A mower's belt drive lies under a cover that leaves one corner open for the deck motor. This guard closes that corner. Datum: the motor's axis and the deck plate's top; x rearward, y right, z up (mm).

- The main cover's top is at z 53. Its sides lie in the planes x -112 and y -145, and end at y 110 and x 110. Continue both planes up to them.
- The motor's flange is 212 square, from z 41 to 53. It must not be touched.
- Two posts, tapped M8, end at z 51, at x ±65, y -127.
- The belt runs at z 28, with its nearest run 84 ahead of the axis. Its heat must get out at the front, and fingers must not reach it.
- It comes off whenever the belt is changed.
- Clippings, stones, washing. 250 a year.

One sheet of 2 mm DC01, laser-cut and folded twice, forms a side, a front and a narrow top. The top is only a 35 mm strip, since the motor's own flange closes the rest. It lies on the two posts and has a 9 mm hole over each.

The front is 254 mm long and stops 1 mm short of the main cover, as does the side, so each can be lifted off alone. Both walls end 1 mm above the deck plate. The front's inner face stands 4 mm from the motor's flange. The fold at its left end can't keep it there alone: with 52 × 2³ / 12 = 35 mm⁴, the free end would yield at 3 × 210,000 × 35 / 250³ = 1.4 N/mm, so a push of 6 N would lay it on the flange, and the slots weaken it further. So a third screw, M6 × 12, holds the front near that end, at y 77, z 28, between the last two slots. Its hole is 6.6 mm wide and 9 mm high, since two folds lie between it and the top. The front is softest midway between fold and screw, which are 222 mm apart. Even if both ends could turn freely, and with 22 mm⁴ to allow for the slots, it yields there at 48 × 210,000 × 22 / 222³ = 20 N/mm, so a push of 40 N takes up 2 of the 4 mm. A hard blow there can still dent it on to the flange.

The screw needs a block behind the front, which is asked of the deck's designer: steel, 12 mm square and 36 mm high, tapped M6 at z 28, with its front face at x -110. It is welded to the deck plate at its rear and left only, so that no bead lies under the front. It ends 5 mm below the flange and stays 14 mm from the belt. Three screws free the guard.

Nine upright slots of 32 × 8 mm at belt height let the heat out. The belt is about 28 mm behind the guard's outer face. ISO 13857 asks for 20 mm behind a slot of this width.

The part in FreeCAD (millimetres):

```python
"""Motor guard. Closes the belt cover's corner round the deck motor, and lets the belt's heat out.
Drawn in the machine's axes: the brief's datum lies at x -160, y -230, z 252."""

import FreeCAD as App
import Part
from FreeCAD import Vector

CLEAR = {3: 3.4, 4: 4.5, 5: 5.5, 6: 6.6, 8: 9, 10: 11, 12: 13.5, 16: 17.5}  # clearance holes
DECK_TOP = 246
DOUBLER_T = 6
DOUBLER_TOP = DECK_TOP + DOUBLER_T
DECK_MOTOR = (-160, -230)
BELT_Z = 280
COVER_PLAN = [(-272, -375), (262, -375), (262, -240), (-62, 375), (-272, 375)]
COVER_TOP, COVER_T, MOTOR_ROOM = 305, 2, 220
BEND = 2 * COVER_T  # of the outer face
SEAM = COVER_T + 0.3
RELIEF = 5.5 * COVER_T

GUARD_POSTS = [(x, -357) for x in (-225, -95)]
COVER_FRONT, COVER_LEFT = COVER_PLAN[0]
COVER_NOOK = (DECK_MOTOR[0] + MOTOR_ROOM / 2, DECK_MOTOR[1] + MOTOR_ROOM / 2)


def box(low, high):
    """A box between two opposite corners."""
    size = Vector(*high) - Vector(*low)
    return Part.makeBox(size.x, size.y, size.z, Vector(*low))


def knee(points, centre, way):
    """A quarter turn of the sheet's edge about the bend's axis."""
    edge = Part.makePolygon([Vector(*p) for p in points + points[:1]])
    return Part.Face(edge).revolve(Vector(*centre), way, 90)


def slot(y, length, width):
    """An upright slot through the front, centred on the belt's height."""
    x, r, h = COVER_FRONT - 1, width / 2, (length - width) / 2
    low, high = BELT_Z - h, BELT_Z + h
    wire = Part.Wire([
        Part.LineSegment(Vector(x, y + r, low), Vector(x, y + r, high)).toShape(),
        Part.Arc(Vector(x, y + r, high), Vector(x, y, high + r), Vector(x, y - r, high)).toShape(),
        Part.LineSegment(Vector(x, y - r, high), Vector(x, y - r, low)).toShape(),
        Part.Arc(Vector(x, y - r, low), Vector(x, y, low - r), Vector(x, y + r, low)).toShape(),
    ])
    return Part.Face(wire).extrude(Vector(COVER_T + 2, 0, 0))


rear, inner = COVER_NOOK[0] - 1, DECK_MOTOR[1] - MOTOR_ROOM / 2
end, bottom = COVER_NOOK[1] - 1, DOUBLER_TOP + 1
bend_x, bend_y, bend_z = COVER_FRONT + BEND, COVER_LEFT + BEND, COVER_TOP - BEND
corner = Vector(COVER_FRONT, COVER_LEFT, COVER_TOP)

top = box((COVER_FRONT + SEAM, bend_y, COVER_TOP - COVER_T), (rear, inner, COVER_TOP))
drilled = [Part.makeCylinder(CLEAR[8] / 2, COVER_T + 2, Vector(x, y, COVER_TOP - COVER_T - 1)) for x, y in GUARD_POSTS]
top = top.cut([Part.makeCylinder(RELIEF / 2, 2 * BEND, corner - Vector(0, 0, BEND))] + drilled)

side = box((bend_x, COVER_LEFT, bottom), (rear, COVER_LEFT + COVER_T, bend_z))

front = box((COVER_FRONT, bend_y, bottom), (COVER_FRONT + COVER_T, end, COVER_TOP))
seam = box((COVER_FRONT - 1, COVER_LEFT, COVER_TOP - SEAM), (COVER_FRONT + COVER_T + 1, inner + 2 * COVER_T, COVER_TOP + 1))
relief = Part.makeCylinder(RELIEF / 2, 2 * BEND, corner - Vector(BEND, 0, 0), Vector(1, 0, 0))
vents = [slot(DECK_MOTOR[1] + 22 * k, 32, 8) for k in range(-4, 5)]
vents.append(slot(DECK_MOTOR[1] + 22 * 3.5, 9, CLEAR[6]))  # an M6 screw into a block on the deck keeps the front off the motor's flange
front = front.cut([seam, relief] + vents)

knees = [
    knee([(bend_x, bend_y, COVER_TOP), (rear, bend_y, COVER_TOP),
          (rear, bend_y, COVER_TOP - COVER_T), (bend_x, bend_y, COVER_TOP - COVER_T)],
         (bend_x, bend_y, bend_z), Vector(1, 0, 0)),
    knee([(COVER_FRONT, bend_y, bottom), (COVER_FRONT, bend_y, bend_z),
          (COVER_FRONT + COVER_T, bend_y, bend_z), (COVER_FRONT + COVER_T, bend_y, bottom)],
         (bend_x, bend_y, bottom), Vector(0, 0, 1)),
]

result = top.multiFuse([side, front] + knees).removeSplitter()
Part.show(result)
```
